- Job: closes the electronics core and four motor arms of a palm-sized drone, and passes a thumb's 35 N on to the main board.
- Datum: centre line, ground at z = 0. The frame's open top lies at z = 18.8: a 24.4 x 21.2 mm pod, and 5.8 mm wide arms on the diagonals to 8.9 mm legs at (±22, ±22).
- Screws: 1.4 x 4 mm, from below, at radius 22 on the diagonals. Their 0.8 mm seats end at z = 17.6, between fences 3 mm apart.
- Motors: 6 mm cans with their tops at z = 21.9, to be held down and centred. Hubs start at z = 23.4; 37 mm blades turn above.
- Propellers: two kinds, marked with one pip and two. Each arm shows the pips of its own: one at 45 and 225 degrees, two at 135 and 315.
- Main board: top edge at z = 39.1, y = 3.9 to 4.7, 19 mm wide, to be steadied.
- Cell: 17 mm wide, y = -4.3 to 1.7, to be steadied. The foam on its top reaches z = 36.4 and wants 0.5 mm of squeeze.
- Top board, between roof and cell: z = 37.4 to 38.2, y = -5.6 to 3.8, 16.2 mm wide, with a 6.8 mm wide notch for the cell's stop from y = -1.7 to its front edge. Header pins end at z = 38.6 above it; legs reach down to z = 36.6 over the cell.
- Through the top: a 3 mm emitter at the centre, and 4.6 mm flanges at (-5.8, -3.2) and (6.2, -1.8).
- A 6.2 mm post stands on it at the centre and takes the thumb.
- 200,000 a year.

One PA6 moulding does all this, parted at the frame's top plane: a column over the pod, four arms and four motor caps. Walls are 0.8 mm on the column and 0.7 mm on the arms and the caps' sides.

The column's corners are hollowed to a 20 mm radius round each rotor axis, which leaves about 1.5 mm to the blades. Each cap centres its can in a 6.2 mm seat, 1.2 mm deep, but only 0.5 mm where the arm's channel runs in. It ends 0.7 mm under the hub.

The post stands in a recess 0.4 mm deep. Below it a 7.6 mm wide bolster reaches down to the board's edge with 0.04 mm of crush, so the thumb's load goes into the board: 35 / (7.6 x 0.8) = 5.8 MPa if it takes everything. The board stands beside the post, so the roof also bends; that is to be tested.

Slotted guides under the roof wedge the board's edges. A stop at z = 35.9 squeezes the cell's foam.

The part in CadQuery (millimetres):

```python
"""Core cover."""

import math
import cadquery as cq

WALL = 0.8
THIN = 0.6  # the bolster's reach past the board; the screw bosses end half of it below the arms' tops
COVER_THIN = 0.7  # the cover's arms and caps, and the tips of deep ribs
DRAFT = 0.7  # degrees
PLAY = 0.1  # a side, in seats and slots
LOOSE = 0.25  # a side, round soldered parts
CRUSH = 0.04  # a side, on the ribs and flats of press fits
LEAD_IN = 0.3
RIM_LEAN = 1.5  # degrees, the lean of the arms' sides
CORE_X, CORE_Y, SCOOP_R, CORE_ROUND = 24.4, 21.2, 20, 1
POD_Z, DECK_Z, CORE_TOP_Z = 4.8, 18.8, 40.2
FLOOR_Z = POD_Z + WALL
MOTOR_PITCH = 44
MOTOR_R = MOTOR_PITCH / math.sqrt(2)
DIAGONALS = (45, 135, 225, 315)
ARM_W = 5.8
ARM_TOP_Z = 22.1
ARM_ROUND = 1.8
ARM_ROOT_R = 9
LEG_TOP_D = 8.9
CAP_TOP_Z, CAP_HOLE, CAP_SEAT_H = 22.7, 3, 1.2
PIP_D, PIP_H, PIP_PITCH = 1, 0.3, 1.6
ARM_PIP_R = 16.5
PIPS = (1, 2, 1, 2)
PILOT_D = 1.1
PILOT_DEPTH = 3.8
BOSS_D = 2.8
ARM_SCREW_R, ARM_SCREW_Z = 22, 16.8
MOTOR_D = 6
POST_D = 6.2
POST_SINK, BOLSTER_W = 0.4, 7.6  # the post stands in a recess of the cover, over a bolster that lies on the main board's edge
POST_Z = CORE_TOP_Z - POST_SINK
LED_D = 3
RECEIVER_AT = (-5.8, -3.2)
LAMP_AT = (6.2, -1.8)
FLANGE_D = 4.6
BOARD_T = 0.8
BOARD_W = 19
BOARD_H = 33.5
BOARD_Y = 3.9
GUIDE_X = 8.8
TOP_GUIDE_H = 2.5
CELL_W = 17
CELL_T = 6
CELL_H = 28
CELL_Z = 6.4
TAPE_T = 3
TAPE_SQUEEZE = 0.8
PAD_T = 2
PAD_SQUEEZE = 0.5
CELL_Y = BOARD_Y - TAPE_T + TAPE_SQUEEZE - CELL_T / 2
CRADLE_X = 2.5
CRADLE_Y = -3.3
TOP_CRADLE_Z = 28.5
CELL_STOP_Y, CELL_STOP_Z = -2.2, CELL_Z + CELL_H + PAD_T - PAD_SQUEEZE


def slope(degrees):
    return math.tan(math.radians(degrees))


def patterned(part, angles):
    return cq.Workplane().newObject([part.rotate((0, 0, 0), (0, 0, 1), a).val() for a in angles])


def cone(bottom_r, top_r, height, at=(0, 0, 0)):
    """An upright cone that stands on the point at."""
    return cq.Workplane(obj=cq.Solid.makeCone(bottom_r, top_r, height, cq.Vector(*at)))


def core_body(end_z, inset=0):
    """The eight-sided core from the deck to end_z; its corners are scooped out round the propellers."""
    plan = (
        cq.Sketch()
        .rect(CORE_X - 2 * inset, CORE_Y - 2 * inset)
        .rarray(MOTOR_PITCH, MOTOR_PITCH, 2, 2)
        .circle(SCOOP_R + inset, mode="s")
        .reset()
        .vertices()
        .fillet(CORE_ROUND + 0.4 - inset)
        .reset()
    )
    return (
        cq.Workplane("XY", origin=(0, 0, DECK_Z))
        .placeSketch(plan)
        .extrude(end_z - inset - DECK_Z, taper=DRAFT)
        .faces(">Z")
        .edges()
        .fillet(CORE_ROUND - inset)
    )


def arm_body(end_z, inset=0):
    """One half of a motor arm along +x, from the deck to end_z."""
    half, rise = ARM_W / 2 - inset, end_z - DECK_Z - inset
    crown = half - rise * slope(RIM_LEAN)
    section = (
        cq.Sketch()
        .polygon([(-half, DECK_Z), (half, DECK_Z), (crown, DECK_Z + rise), (-crown, DECK_Z + rise), (-half, DECK_Z)])
        .vertices(">Y")
        .fillet(ARM_ROUND - inset)
        .reset()
    )
    return cq.Workplane("YZ", origin=(ARM_ROOT_R, 0, 0)).placeSketch(section).extrude(MOTOR_R - ARM_ROOT_R)


def board_guides(height):
    """Two slotted blocks that wedge the main board's edges, standing on z = 0."""
    sections = [
        cq.Sketch()
        .rect(BOARD_W + 2 * play, BOARD_T + 2 * play)
        .moved(cq.Location(cq.Vector(0, BOARD_Y + BOARD_T / 2, z)))
        for z, play in ((0, -CRUSH), (height - 2 * LEAD_IN, height * slope(DRAFT) - CRUSH), (height, PLAY + LEAD_IN))
    ]
    slot = cq.Workplane("XY").placeSketch(*sections).loft(ruled=True)
    guide = (
        cq.Workplane("XY", origin=(GUIDE_X, BOARD_Y - PLAY - WALL - 0.1, 0))
        .rect(CORE_X, CORE_Y, centered=False)
        .extrude(height, taper=DRAFT)
    )
    return guide.union(guide.mirror("YZ")).cut(slot)


def cell_rib(start, length, way, height):
    """A rib that stands on z = 0 and runs off from the cell's face at start, at the angle way; a ramp leads the cell in."""
    return (
        cq.Workplane("XY")
        .rect(length, COVER_THIN + 2 * height * slope(DRAFT), centered=(False, True))
        .extrude(height, taper=DRAFT)
        .faces(">Z")
        .edges("<X")
        .chamfer(3 * LEAD_IN)
        .rotate((0, 0, 0), (0, 0, 1), way)
        .translate((*start, 0))
    )


def cell_stops(height):
    """Two ribs behind the cell and one at each of its sides, standing on z = 0."""
    stops = cq.Workplane("XY")
    for side in (1, -1):
        stops = stops.union(cell_rib((side * CRADLE_X, CELL_Y - CELL_T / 2), CORE_Y, -90, height))
        stops = stops.union(cell_rib((side * (CELL_W / 2 + PLAY), CRADLE_Y - PLAY), CORE_X, 90 - 90 * side, height))
    return stops


def pips(count, radius, top, depth):
    """A row of pips along +x from radius; they stand to height top, and are rooted depth below it."""
    return (
        cq.Workplane("XY", origin=(0, 0, top - depth))
        .pushPoints([(radius + k * PIP_PITCH, 0) for k in range(count)])
        .circle(PIP_D / 2)
        .extrude(depth, taper=5)
    )


def pilot_hole():
    """A screw's pilot with its lead-in, from z = 0 upward."""
    pilot = cq.Workplane("XY").circle(PILOT_D / 2).extrude(PILOT_DEPTH)
    return pilot.union(cone(PILOT_D / 2 + 0.2, PILOT_D / 2, LEAD_IN))


def cap_body():
    """A motor cap about the z axis, from the deck up."""
    return (
        cq.Workplane("XY", origin=(0, 0, DECK_Z))
        .circle(LEG_TOP_D / 2)
        .extrude(CAP_TOP_Z - DECK_Z, taper=DRAFT)
        .faces(">Z")
        .edges()
        .fillet(0.5)
    )


def roof_fittings():
    """Under the cover's roof: the board's guides and bolster, and the cell's stops. The two ribs behind the cell run on over it, where they keep it from
    the top board's pins."""
    ceiling, board_top = CORE_TOP_Z - WALL, FLOOR_Z + BOARD_H
    outer, inner, end = CRADLE_X + WALL / 2, CRADLE_X - WALL / 2, CELL_STOP_Y - CORE_Y
    # all stand on z = 0 first, and are then hung from the ceiling
    stop = (
        cq.Workplane("XY")
        .polyline([
            (-outer, end), (-inner, end), (-inner, CELL_STOP_Y - WALL), (inner, CELL_STOP_Y - WALL),
            (inner, end), (outer, end), (outer, CELL_STOP_Y), (-outer, CELL_STOP_Y),
        ])
        .close()
        .extrude(ceiling - CELL_STOP_Z, taper=DRAFT)
    )
    bolster_h = ceiling - board_top + CRUSH
    bolster = (
        cq.Workplane("XY")
        .circle(BOLSTER_W / 2)
        .extrude(bolster_h)
        .union(
            cq.Workplane("XY")
            .box(BOLSTER_W, BOARD_Y + BOARD_T + THIN, bolster_h, centered=(True, False, False))
        )
    )
    return (
        stop.union(board_guides(TOP_GUIDE_H))
        .union(cell_stops(ceiling - TOP_CRADLE_Z))
        .union(bolster)
        .mirror("XY")
        .translate((0, 0, ceiling))
        .intersect(core_body(CORE_TOP_Z, WALL / 2))
    )


bore, seat, top = LEG_TOP_D / 2 - COVER_THIN, MOTOR_D / 2 + PLAY, CAP_TOP_Z - WALL
cap_room = (
    cq.Workplane("XZ")
    .polyline([
        (0, DECK_Z), (bore, DECK_Z), (bore - PLAY, top - CAP_SEAT_H - 2 * LEAD_IN), (seat, top - CAP_SEAT_H), (seat, top),
        (CAP_HOLE / 2, top), (CAP_HOLE / 2, CAP_TOP_Z), (0, CAP_TOP_Z),
    ])
    .close()
    .revolve(360, (0, 0, 0), (0, 1, 0))
)

cover = (
    core_body(CORE_TOP_Z)
    .union(patterned(arm_body(ARM_TOP_Z), DIAGONALS))
    .union(patterned(cap_body().translate((MOTOR_R, 0, 0)), DIAGONALS))
    .cut(core_body(CORE_TOP_Z, WALL))
    .cut(patterned(arm_body(ARM_TOP_Z, COVER_THIN), DIAGONALS))
    .cut(patterned(cap_room.translate((MOTOR_R, 0, 0)), DIAGONALS))
    .union(roof_fittings())
)
for count, a in zip(PIPS, DIAGONALS):
    cover = cover.union(pips(count, ARM_PIP_R, ARM_TOP_Z + PIP_H, 2 * PIP_H).rotate((0, 0, 0), (0, 0, 1), a))

height = ARM_TOP_Z - THIN / 2 - ARM_SCREW_Z - WALL
boss = cone(BOSS_D / 2, BOSS_D / 2 + height * slope(DRAFT), height)
screw_at = (ARM_SCREW_R, 0, ARM_SCREW_Z + WALL)
cover = cover.union(patterned(boss.translate(screw_at), DIAGONALS))
cover = cover.cut(patterned(pilot_hole().translate(screw_at), DIAGONALS))

# the post's recess, and the holes of its emitter, the receiver and the lamp
cover = cover.cut(cone(POST_D / 2 + PLAY, POST_D / 2 + PLAY + LEAD_IN / 2, POST_SINK, (0, 0, POST_Z)))
for at, d in (((0, 0), LED_D), (RECEIVER_AT, FLANGE_D), (LAMP_AT, FLANGE_D)):
    foot = (*at, FLOOR_Z + BOARD_H - CRUSH)
    cover = cover.cut(cq.Workplane("XY", origin=foot).circle(d / 2 + LOOSE).extrude(2 * WALL))
    cover = cover.cut(cone(d / 2 + LOOSE + LEAD_IN, d / 2 + LOOSE, 2 * LEAD_IN, foot))

result = cover
```
